A ward robot waves with two hollow flippers. This is the inner half of one: it closes the blade and takes the drive from a pin. Datum: the pin's axis; x along it, y up the blade, z outward (mm).

- Outer half, of ABS: joins at z 32. Its outline is 68 wide, tops out at y 35, runs straight to y −12 and narrows to a tip of radius 18 at y −181. Inside its edge is a recess 1 wide and 1.1 deep.
- Pin: 5.95 diameter, with a flat 1.8 from its centre, facing up the blade (+y).
- Bush flanges stand at x ±14.3 on both sides.
- Torque: 0.5 N m rated, 1.1 N m at stall; swing 85°.
- Indoors, touched by patients. 4,000 a year.

What matters is the torque on a 6 mm pin. The flat is 4.7 mm wide. If it bears over 28 mm, stall torque presses its edge with 1,100 / (2.37² / 3 × 28) = 21 MPa, about half of what ABS yields at. So the lug fills the space between the bushes, 28 mm wide with 0.3 mm free at each end, and a 10 mm sleeve inside it backs the hole over the whole width.

The part is injection-moulded in ABS, which welds well to an outer half of the same material. Walls are 2 mm, but between the hole's flat and the lug's flank the plastic is 4.1 mm thick; it cools last and may sink there. The back is only 5 mm deep behind the joint, and its edge is rounded for hands.

The lug widens at 12° a side toward the blade, which spreads the load into the thin back. A tongue 1 mm high enters the outer half's recess with 0.1 mm to spare and locates it for welding. The weld is ultrasonic and needs a ridge that melts: a plain tongue would stop 0.1 mm short of the recess's floor, and the rims would meet flat. So the tongue's crest carries a ridge all round, 0.4 mm high with a 90° point: 0.1 mm of it bridges the gap over the tongue, and 0.3 mm is left to melt. Two slides in the mould form the lug's sides and the flatted hole.

The model, in CadQuery:

```python
"""Flipper back."""

import math
import cadquery as cq

DRAFT = 1
PIN_D = 6
BLADE_AT = 32
BLADE_IN = 5
BLADE_WALL = 2
WELD_STEP = 1
RIDGE, RIDGE_AT = 0.4, 1.52  # height of the ridge that melts, and how far its point lies inside the blade's edge
BLADE_HALF, BLADE_TOP, BLADE_WAIST, BLADE_TIP, TIP_R = 34, 35, -12, -181, 18
LUG_HALF, LUG_R, SLEEVE_D, PIN_FLAT = 14, 5.8, 10, 1.8


def tan(degrees):
    return math.tan(math.radians(degrees))


def polar(r, degrees):
    return r * math.cos(math.radians(degrees)), r * math.sin(math.radians(degrees))


def flatted(d, flat):
    """A round with a flat toward +y, flat away from the centre, on the pin's axis."""
    half = math.sqrt(d * d / 4 - flat * flat)
    return cq.Workplane("YZ").moveTo(flat, half).threePointArc((-d / 2, 0), (flat, -half)).close()


def blade_outline(z, grow, inset=0):
    """The blade's edge at height z; inset moves the whole outline inward, corners too."""
    tip = BLADE_TIP + TIP_R
    # The flank is the arc that leaves the straight side and runs into the tip's circle.
    reach, rise = BLADE_HALF - TIP_R, BLADE_WAIST - tip
    flank = (reach**2 + rise**2) / (2 * reach) + TIP_R
    angle = math.degrees(math.asin(rise / (flank - TIP_R)))
    corner = 9 + grow / 2 - inset
    grow = grow - inset
    half, top = BLADE_HALF + grow, BLADE_TOP + grow
    x, y = polar(TIP_R + grow, -angle)
    return (
        cq.Workplane("XY", origin=(0, 0, z))
        .moveTo(-half, BLADE_WAIST)
        .lineTo(-half, top - corner)
        .tangentArcPoint((-half + corner, top), relative=False)
        .lineTo(half - corner, top)
        .tangentArcPoint((half, top - corner), relative=False)
        .lineTo(half, BLADE_WAIST)
        .tangentArcPoint((x, tip + y), relative=False)
        .threePointArc((0, BLADE_TIP - grow), (-x, tip + y))
        .tangentArcPoint((-half, BLADE_WAIST), relative=False)
        .close()
        .val()
    )


def loft(*outlines):
    return cq.Workplane(obj=cq.Solid.makeLoft(list(outlines)))


def flipper_back_form(off):
    floor = BLADE_AT - BLADE_IN - off
    top = BLADE_AT + 5
    grow = off + 5 * tan(2)
    form = loft(blade_outline(top, grow), blade_outline(floor, grow, (top - floor) * tan(2)))
    form = form.faces("<Z").edges().fillet(4 + off)
    # The lug that reaches in to the pin
    r, flare = LUG_R + off, LUG_R + off + BLADE_AT * tan(12)
    left, right = polar(r, 192), polar(r, -12)
    lug = (
        cq.Workplane("YZ")
        .moveTo(*left)
        .threePointArc((0, -r), right)
        .lineTo(flare, BLADE_AT)
        .lineTo(-flare, BLADE_AT)
        .close()
        .extrude(LUG_HALF, both=True)
    )
    if off:  # the hollow's ends have draft
        lug = lug.intersect(
            cq.Workplane("XY", origin=(0, 0, -LUG_R))
            .rect(2 * (LUG_HALF + off * 1.3), BLADE_AT)
            .extrude(BLADE_AT + LUG_R, taper=-DRAFT)
        )
    lug = (
        lug.edges()
        .filter(lambda e: abs(e.Center().x) > 1 and e.Center().z < BLADE_AT - 1)
        .fillet(BLADE_WALL / 2)
    )
    form = form.union(lug)
    root = form.faces("|Z").faces("<Z").val().innerWires()[0]
    form = form.newObject(root.Edges()).fillet(BLADE_WALL / 2 - off)
    if off:  # a sleeve bears on the pin's flat over the lug's whole width
        form = form.cut(cq.Workplane("YZ").circle(SLEEVE_D / 2).extrude(LUG_HALF, both=True))
    return form


back = flipper_back_form(0).cut(
    cq.Workplane("XY", origin=(0, 0, BLADE_AT)).box(500, 500, 20, centered=(True, True, False))
)
# The tongue that locates the outer half for welding
back = back.union(
    cq.Workplane("XY", origin=(0, 0, BLADE_AT))
    .add(blade_outline(BLADE_AT, -WELD_STEP - 0.1))
    .toPending()
    .extrude(WELD_STEP)
)
# The ridge on the tongue that melts in the weld: 90 degrees, and 0.02 wide at its point. One loft slopes its outside, the other its inside
outside, inside = (
    loft(*[
        blade_outline(BLADE_AT + WELD_STEP + high, side * (RIDGE + 0.01 - high) - RIDGE_AT)
        for high in (0, RIDGE)
    ])
    for side in (1, -1)
)
back = back.union(outside).cut(inside)
back = back.cut(flipper_back_form(-BLADE_WALL))
back = back.cut(flatted(PIN_D + 0.02, PIN_FLAT + 0.02).extrude(LUG_HALF, both=True))

result = back
```
